Two motor driver boards of a mobile robot sit above its front castors and must come out forwards as one unit for service. Heights are from the floor, x sideways and y rearward from the midpoint between the drive wheels: two posts offer flat front faces at y -90, x ±128.9, each with an M5 thread 133.5 mm up, and a third post, held by an M6 screw from under the bottom plate, ends 148.5 mm up at (22, -212) with an M6 stud. The boards, 130 × 90 mm, are centred at (±68, -143), with M3 holes 5 mm in from their edges, on standoffs. Moving suspension arms pass beyond x ±140, castors rise to 123 mm, and the outer shell leaves a radius of 240 mm. Pressing in a plug may load any corner with 50 N. 200 a year.

The unit should come out like a drawer, so every fixing must be reachable from the front or from below. I fold one sheet of 5052, 3 mm thick: a flat shelf with a flange turned down at its rear edge. The flange meets the front faces of the two posts and takes two M5 screws from the front. A single hole at (22, -212) sits on the third post, which steadies the free end. Its upright stud would keep the shelf from sliding, so the nut stays on and the post comes out with the shelf, once the M6 screw at its foot is undone from below.

The shelf is 276 mm wide, 2 mm clear of the arms on each side, and its front follows a radius of 234 mm, just enough for the boards' outer corners. The flange ends 123.5 mm above the floor, clear of the castors.

The worst corner lies 79 mm outside the line between its two nearest supports. 50 N there gives 3.9 N m, about 14 MPa. The 3 mm sheet also gives the M3 standoffs a thread of one diameter, so they need no nuts underneath.

The model, in build123d:

```python
"""Driver shelf. Its flange is screwed to the front of the pivot posts.
x and y are the robot's; z = 0 is the shelf's underside, 148.5 mm above the floor."""

from build123d import *

CASTOR_PLATE_R = 234
SHELF_T = 3
SHELF_W = 276
SHELF_FLANGE = 28
SHELF_SCREW_DROP = 18
SHELF_LEG = (22, -212)
PIVOT_Y = -72
ROCKER_X = 155
ROCKER_T = 30
BUSH_FLANGE_T = 1
END_PLAY = 0.2
POST_T = 20
POST_FRONT = 18
SHELF_Y = PIVOT_Y - POST_FRONT
POST_X = ROCKER_X - ROCKER_T / 2 - BUSH_FLANGE_T - END_PLAY / 2 - POST_T / 2
PCB_HOLE_IN = 5
DRIVER_SIZE, DRIVER_AT = (130, 90), [(68, -143), (-68, -143)]
CLEAR = {3: 3.4, 4: 4.5, 5: 5.5, 6: 6.6, 8: 9, 12: 12.5}  # clearance holes


def grid(at, pitch):
    return [(at[0] + i * pitch[0] / 2, at[1] + j * pitch[1] / 2) for i in (-1, 1) for j in (-1, 1)]


def board_holes(size, at=(0, 0)):
    return grid(at, [v - 2 * PCB_HOLE_IN for v in size])


SHELF_TAPS = [p for at in DRIVER_AT for p in board_holes(DRIVER_SIZE, at)]


def outline(points, plane=Plane.XY):
    """A polygon; a third number rounds that corner."""
    with BuildSketch() as sketch:
        Polygon(*[p[:2] for p in points], align=None)
        for p in points:
            if len(p) > 2:
                fillet(sketch.vertices().sort_by_distance((p[0], p[1], 0))[0], p[2])
    face = sketch.face()
    return plane * (face if face.normal_at().Z > 0 else -face)


def shelf_plan(reach):
    """Round at the front, and out to reach at the rear."""
    with BuildSketch() as plan:
        Circle(CASTOR_PLATE_R)
        with Locations((0, reach)):
            Rectangle(SHELF_W, CASTOR_PLATE_R, align=(Align.CENTER, Align.MAX), mode=Mode.INTERSECT)
        with Locations(SHELF_LEG):
            Circle(CLEAR[6] / 2, mode=Mode.SUBTRACT)
    return plan.sketch


t, y = SHELF_T, SHELF_Y
section = [(-CASTOR_PLATE_R, 0), (y - t, 0, t), (y - t, t - SHELF_FLANGE), (y, t - SHELF_FLANGE), (y, t, 2 * t), (-CASTOR_PLATE_R, t)]
with BuildPart() as shelf:
    extrude(outline(section, Plane.YZ), SHELF_W, both=True)
    extrude(shelf_plan(0), SHELF_FLANGE, both=True, mode=Mode.INTERSECT)
    with Locations(*[Location((s * POST_X, y, t - SHELF_SCREW_DROP), (90, 0, 0)) for s in (1, -1)]):
        Cylinder(CLEAR[5] / 2, 4 * t, mode=Mode.SUBTRACT)
    with Locations(*SHELF_TAPS):
        Hole(3 / 2)  # M3

result = shelf.part
```
